We need the lid of a disk drive: it closes the chamber against dust and steadies the arm's pivot. Measure x from the centre line, y from the front end, z from the underside, in mm.

It rests on six pads with M2.5 threads: (-40,11.1), (45.6,5.2), (±45.3,141.2) at z14.5, and (±47,78.5) at z15.5. It also rests on the pivot post at (12,106), z17.3, M2.5. Screw heads are 5.5 x 1.8; a flat label must pass over the pivot's.

A rubber seal needs a flat face at z15.5, 2.9 to 3.9 outside this outline (radius): (-46,4.8 R45), (31.8,4.8 R10), (46,19 R10), (46,64.2 R40), (36.1,80 R7), (46,87.5 R6), (46,127.3 R10), (32,141.3 R10), then the last five mirrored.

The magnet frame reaches z17.8 over x5–41, y91–138. Stay within 101.6 x 147 and below z20. In a shock the post pushes sideways with about 15 N. Yearly need: 2,000,000.

A shallow lid in these numbers is a pressing: 0.6 mm 304 stainless, blanked, drawn, restruck, then trimmed and pierced so that the holes keep their places. It is passivated and needs no paint.

The middle is raised 3.7 mm above the flange on 60-degree walls with generous radii, which suits a single draw. Its top is at z 19.8, so its inside clears the magnet frame by 1.4 mm, and by 0.6 mm under a kidney-shaped recess.

The flange's underside lies at z 15.5 for the seal. The corner pads are 1 mm lower, so each corner is dished down to them. A 10.5 x 1.4 mm slot beside each corner screw lets the corner bend without warping the sealing face.

At the pivot a socket sinks to z 17.9. The 1.8 mm screw head then ends at z 19.7, just under the raised top, and the label lies flat.

The model, in CadQuery:

```python
"""Cover."""

from math import asin, atan2, copysign, cos, degrees, pi, radians, remainder, sin, tan
import cadquery as cq

WIDTH, LENGTH = 101.6, 147
RIM = 14.5
COVER_T, FLANGE, TOP = 0.6, 16.1, 19.8
WALL_ANGLE, RAMP_ANGLE, TOP_R, FOOT_R, RAMP_R = 60, 35, 2, 1.2, 1
FIELD = [(-46, 4.8, 45), (31.8, 4.8, 10), (46, 19, 10), (46, 64.2, 40), (36.1, 80, 7), (46, 87.5, 6), (46, 127.3, 10), (32, 141.3, 10),
         (-32, 141.3, 10), (-46, 127.3, 10), (-46, 87.5, 6), (-36.1, 80, 7), (-46, 64.2, 40)]
COVER = [(-44, 0.7, 3), (45, 0.7, 3), (50.3, 6, 3), (50.3, 141, 3), (45, 146.5, 3), (8, 146.5, 1), (7, 146, 1),
         (-7, 146, 1), (-8, 146.5, 1), (-45, 146.5, 3), (-50.3, 141, 3), (-50.3, 7, 3)]
CORNER_SCREWS = [(-40, 11.1), (45.6, 5.2), (45.3, 141.2), (-45.3, 141.2)]
WAIST_SCREWS = [(47, 78.5), (-47, 78.5)]
FRONT_DISHES = [[(-44.5, -3, 1), (-33.7, 10, 4), (-41.2, 17.2, 4), (-55, 5, 1), (-55, -3, 1)],
                [(42.4, -3, 1), (55, -3, 1), (55, 8.5, 1), (42.4, 8.5, 3)]]
REAR_DISH = [(42.1, 138, 3), (55, 138, 1), (55, 150, 1), (42.1, 150, 1)]
SLOTS, SLOT_L, SLOT_W = [(-37.5, 15, -41), (42.4, 8.6, 45), (42, 138.6, -45), (-42, 138.6, 45)], 10.5, 1.4
SQUARES, SQUARE = [(-39, 144.8), (-35.4, 144.8)], 1.3
KIDNEY_AT, KIDNEY_R, KIDNEY_ARC, KIDNEY_DEEP = (8.5, 102.5), (17.7, 27.5), (-4, 72), 0.8
SOCKET_D = 7.5
SOCKET_Z = 17.9
COVER_HOLE = 2.8
PIVOT = (12, 106)


def polar(r, angle, about=(0, 0)):
    return about[0] + r * cos(radians(angle)), about[1] + r * sin(radians(angle))


FOOT = (TOP - FLANGE) / tan(radians(WALL_ANGLE))


def outline(corners, grow=0):
    """A wire through corners (x, y, radius), counterclockwise, grown all round."""
    points, radii = [], []
    for (x0, y0, _), (x, y, r), (x1, y1, _) in zip(corners[-1:] + corners[:-1], corners, corners[1:] + corners[:1]):
        heading = atan2(y - y0, x - x0)
        turn = remainder(atan2(y1 - y, x1 - x) - heading, 2 * pi)
        points.append(cq.Vector(*polar(grow / cos(turn / 2), degrees(heading + turn / 2) - 90, (x, y))))
        radii.append(r + copysign(grow, turn * grow) if grow > 0 else r + grow * copysign(1, turn))
    face = cq.Face.makeFromWires(cq.Wire.makePolygon(points, close=True))
    for point, r in zip(points, radii):
        corner = min(face.Vertices(), key=lambda v: (v.Center() - point).Length)
        face = face.fillet2D(r, [corner])
    return face.outerWire()


def mirrored(corners):
    return [(-x, y, r) for x, y, r in corners[::-1]]


def disc(d, about, grow=0):
    return cq.Wire.makeCircle(d / 2 + grow, cq.Vector(*about), cq.Vector(0, 0, 1))


def sector(radii, angles, corner, about, grow=0):
    """A piece of a ring, with round corners, grown all round."""
    arcs = []
    for r in (radii[0] - grow, radii[1] + grow):
        spread = degrees(asin(grow / r))
        arcs.append(cq.Edge.makeCircle(r, cq.Vector(*about), angle1=angles[0] - spread, angle2=angles[1] + spread))
    inner, outer = arcs
    wire = cq.Wire.assembleEdges([
        outer,
        cq.Edge.makeLine(outer.endPoint(), inner.endPoint()),
        inner,
        cq.Edge.makeLine(inner.startPoint(), outer.startPoint()),
    ])
    face = cq.Face.makeFromWires(wire)
    return face.fillet2D(corner + grow, face.Vertices()).outerWire()


def drafted(low, start, high, end):
    """A solid with straight sloping walls from the wire low at height start to the wire high at height end."""
    return cq.Solid.makeLoft([low.moved(cq.Location((0, 0, start))), high.moved(cq.Location((0, 0, end)))], True)


def level(solid, z):
    """Selects the flat edges at height z within the solid's plan."""
    box = solid.BoundingBox()
    return cq.selectors.BoxSelector((box.xmin - 0.1, box.ymin - 0.1, z - 0.1),
                                    (box.xmax + 0.1, box.ymax + 0.1, z + 0.1), boundingbox=True)


def cover_form(depth):
    """All that lies under the cover's top face (depth 0), or under its inner face (depth COVER_T)."""
    shift = lambda angle: depth * tan(radians(angle / 2))
    field = drafted(outline(FIELD, FOOT - shift(WALL_ANGLE)), FLANGE - depth, outline(FIELD, -shift(WALL_ANGLE)), TOP - depth)
    form = (
        cq.Workplane("XY", origin=(0, LENGTH / 2, FLANGE - 10))
        .box(WIDTH + 30, LENGTH + 30, 10 - depth, centered=(True, True, False))
        .union(cq.Workplane(obj=field))
    )
    form = form.edges(level(field, FLANGE - depth)).fillet(FOOT_R + depth)
    form = form.edges(level(field, TOP - depth)).fillet(TOP_R - depth)

    hollows = [(outline, (corners,), RIM + COVER_T, FLANGE) for corners in (*FRONT_DISHES, REAR_DISH, mirrored(REAR_DISH))]
    hollows += [(sector, (KIDNEY_R, KIDNEY_ARC, 2.5, KIDNEY_AT), TOP - KIDNEY_DEEP, TOP),
                (disc, (SOCKET_D, PIVOT), SOCKET_Z, TOP)]
    for shape, sizes, floor, top in hollows:
        grow = shift(RAMP_ANGLE)
        ramp = (top - floor) / tan(radians(RAMP_ANGLE))
        hollow = drafted(shape(*sizes, grow), floor - depth, shape(*sizes, grow + ramp), top - depth)
        form = form.cut(cq.Workplane(obj=hollow))
        form = form.edges(level(hollow, top - depth)).fillet(RAMP_R + COVER_T - depth)
        form = form.edges(level(hollow, floor - depth)).fillet(RAMP_R + depth)
    return form


blank = (
    cq.Workplane(obj=outline(COVER)).toPending().extrude(TOP + 1)
    .cut(cq.Workplane().pushPoints([*CORNER_SCREWS, *WAIST_SCREWS, PIVOT]).circle(COVER_HOLE / 2).extrude(TOP + 1))
    .cut(cq.Workplane().pushPoints(SQUARES).rect(SQUARE, SQUARE).extrude(TOP + 1).edges("|Z").fillet(0.3))
)
for x, y, a in SLOTS:
    blank = blank.cut(cq.Workplane().center(x, y).slot2D(SLOT_L, SLOT_W, a).extrude(TOP + 1))

cover = cover_form(0).cut(cover_form(COVER_T)).intersect(blank)

result = cover
```
